- One sheet of the stator in a two-phase stepper motor with 200 steps a turn. The stack is 20 mm long.
- The rotor inside has 50 teeth and is 25.88 mm across; the air gap is to be 0.06 mm.
- Two end caps centre the stack by its corners in 50 mm bores. The front cap has four conical hollows, 2.4 mm across and 1.2 mm deep, on a 22 mm radius, to clear the locking bosses of the last sheet.
- Four M3 tie screws pass through on a 31 mm square.
- Outside: 42 mm square, flush with the caps.
- Each phase has four coils of 35 turns, 0.35 mm wire, wound in place by a needle. A plastic lining of up to 0.9 mm a side, with its play, goes between wire and iron.
- The sheets must hold together as a stack before winding.
- Holding torque: 0.4 N m.
- For 20,000 motors a year: 800,000 sheets.

Changing flux calls for thin electrical steel, and 800,000 sheets call for a stamping die: M400-50A, 0.5 mm thick, 40 to a stack.

Eight poles stand 45° apart, which is 6.25 pitches of the 50-tooth rotor. Each pole is therefore a quarter pitch out from the next, and the two phases take alternate poles. A pole carries six teeth, parted by gaps 1 mm wide and 0.5 mm deep. Its neck is 4 mm wide. The flux splits both ways into the yoke, so 2.2 mm is enough there. Slits of 1.4 mm between the shoes let the needle in.

The bore is 26 mm and the corners lie on a 49.99 mm circle. Both are ground on the locked stack, since stamping alone would not hold a 0.06 mm gap. Four half-sheared dimples lock each sheet to the next: 1.52 mm bosses pressed into 1.5 mm recesses, placed in the corners outside the slots.

CAD program (FreeCAD, mm):

```python
"""Stator lamination."""

import math

import FreeCAD as App
import Part
from FreeCAD import Vector

FACE = 42
SCREW_SQUARE = 31
TIE_HOLE_D = 3.4
STATOR_D = 50
SHEET = 0.5
POLES = 8
POLE_TEETH = 6
POLE_W = 4
SLIT = 1.4
BORE_R, SHOE_R, YOKE_R, GAP_W, GAP_DEPTH, STATOR_PLAY = 13, 14.7, 18.8, 1, 0.5, 0.01
DIMPLE_D = 1.5
DIMPLE_H = 0.15
DIMPLE_GRIP = 0.02
STATOR_DIMPLES = (22, 58, 360, 4)  # radius, start angle, range, count
ROTOR_TEETH = 50

Z = Vector(0, 0, 1)


def plate(length, width):
    return Part.makeBox(length, width, SHEET, Vector(-length / 2, -width / 2, 0))


def polar_array(shape, radius, start, angle, count):
    moved = shape.translated(Vector(radius, 0, 0))
    return [moved.rotated(Vector(), Z, start + i * angle / count) for i in range(count)]


def octagon(r):
    corner_r = r / math.cos(math.pi / POLES)
    angles = [2 * math.pi * (i + 0.5) / POLES for i in range(POLES)]
    points = [Vector(corner_r * math.cos(a), corner_r * math.sin(a), 0) for a in angles]
    return Part.Face(Part.makePolygon(points + points[:1])).extrude(Vector(0, 0, SHEET))


def slots():
    poles = polar_array(plate(SHOE_R, POLE_W), SHOE_R, 0, 360, POLES)
    return octagon(YOKE_R).cut(octagon(SHOE_R)).cut(poles)


def slits():
    """The winding needle's way into each slot."""
    return polar_array(plate(2 * (YOKE_R - SHOE_R), SLIT), SHOE_R, 180 / POLES, 360, POLES)


def stator():
    gaps = [360 * (pole / POLES + (n - POLE_TEETH / 2) / ROTOR_TEETH) for pole in range(POLES) for n in range(1, POLE_TEETH)]
    gap = plate(2 * GAP_DEPTH, GAP_W).translated(Vector(BORE_R, 0, 0))
    s = SCREW_SQUARE / 2
    return (
        plate(FACE, FACE)
        .common(Part.makeCylinder((STATOR_D - STATOR_PLAY) / 2, SHEET))
        .cut(Part.makeCylinder(BORE_R, SHEET))
        .cut(slots())
        .cut(slits())
        .cut([gap.rotated(Vector(), Z, angle) for angle in gaps])
        .cut([Part.makeCylinder(TIE_HOLE_D / 2, SHEET, Vector(x, y, 0)) for x in (-s, s) for y in (-s, s)])
    )


def dimples(diameter, height):
    return polar_array(Part.makeCylinder(diameter / 2, height), *STATOR_DIMPLES)


sheet = (
    stator()
    .fuse(dimples(DIMPLE_D + DIMPLE_GRIP, SHEET + DIMPLE_H))
    .cut(dimples(DIMPLE_D, DIMPLE_H))
    .removeSplitter()
)

result = sheet
Part.show(result)
```
